Job: the floor of a six-armed drone's hub. It ties the arm roots together and carries the power distribution. Datum: hub centre, x right, y rear; arms at every 60 degrees from +x.

Interfaces:
- Arm roots: M5 screws at 205 and 334 mm along each arm, 24 mm either side of its centreline. The landing legs' flat pads lie under the floor there and share these screws.
- Side walls, 2.4 mm thick with 10 mm ribs that take the screws, midway between arms, 305 mm out: M5 screws 82 mm either side of the middle.
- Insulating carrier: four 3.5 mm screws on a 70 mm radius, on the x and y axes.
- Cable glands: M20 at (215, -110); M12 at (170, -115) and (0, 250).
- Aerial: M6 stud at (0, -284).

At full thrust each arm pulls outward on its four screws with 3.3 kN in total. Rain and spray reach the underside. Fifty a year.

The main loads lie in the plane of the plate, so a flat sheet does the work. I laser-cut it from 3 mm 6061-T6 and anodise it; outline and all holes come in one cut.

The outline is a hexagon, 632 mm across its flats, with its corners on the arms and trimmed to 696 mm. That keeps the outer arm screws 14 mm from the edge and covers the side walls.

Each arm screw takes 3.3 kN / 4 = 825 N, which is 54 MPa of bearing pressure on a 5 x 3 mm contact. Across the outer pair of holes about 290 mm² remains, at 11 MPa. Thinner sheet would pass on strength, but it would flex more under the carrier and glands.

Screw holes are plain clearance holes: 5.5 mm for M5, 4 mm for the carrier and 6.6 mm for the aerial. The gland holes have 0.5 mm of play, and the glands seal on the flat face.

The part in build123d (millimetres):

```python
"""Bottom plate."""

import math
from build123d import *

ARMS = 6
SHEET = 3.04  # the plate's thickness
CLEAR = {3: 3.4, 4: 4.5, 5: 5.5, 6: 6.6, 8: 9}  # clearance holes
ROOT_STATIONS = (205, 334)
ROOT_SCREW_Y = 24
HUB_R, HUB_CORNER = 365, 348
PANEL_R = 305
RIB_PITCH = 41
CARRIER_SCREW_R = 70
POWER_GLAND = (20, 12, 24, 28)
SIGNAL_GLAND = (12, 5, 15, 22)
PUMP_WAY = (215, -110)
PAYLOAD_WAY = (170, -115)
CAMERA_WAY = (0, 250)
STUB_AT = (0, -284)
BOTH = (1, -1)


def polar(r, angle):
    return r * math.cos(math.radians(angle)), r * math.sin(math.radians(angle))


def around(points):
    """Those points of the first arm's sector, in all six."""
    return [(x * c - y * s, x * s + y * c) for c, s in (polar(1, 60 * k) for k in range(ARMS)) for x, y in points]


ROOT_HOLES = around([(r, side * ROOT_SCREW_Y) for r in ROOT_STATIONS for side in BOTH])
PANEL_HOLES = [(y, -x) for x, y in around([(PANEL_R, side * 2 * RIB_PITCH) for side in BOTH])]
CARRIER_HOLES = [polar(CARRIER_SCREW_R, a) for a in range(0, 360, 90)]


def hub_outline():
    with BuildSketch() as outline:
        RegularPolygon(HUB_R, ARMS)
        RegularPolygon(HUB_CORNER, ARMS, major_radius=False, rotation=30, mode=Mode.INTERSECT)
        fillet(outline.vertices(), 10)
        with Locations(*ROOT_HOLES, *PANEL_HOLES):
            Circle(CLEAR[5] / 2, mode=Mode.SUBTRACT)
    return outline.sketch


with BuildPart() as plate:
    extrude(hub_outline(), SHEET)
    with Locations(*CARRIER_HOLES):
        Hole(2)
    with Locations(PUMP_WAY):
        Hole(POWER_GLAND[0] / 2 + 0.25)
    with Locations(PAYLOAD_WAY, CAMERA_WAY):
        Hole(SIGNAL_GLAND[0] / 2 + 0.25)
    with Locations(STUB_AT):
        Hole(CLEAR[6] / 2)

result = plate.part
```
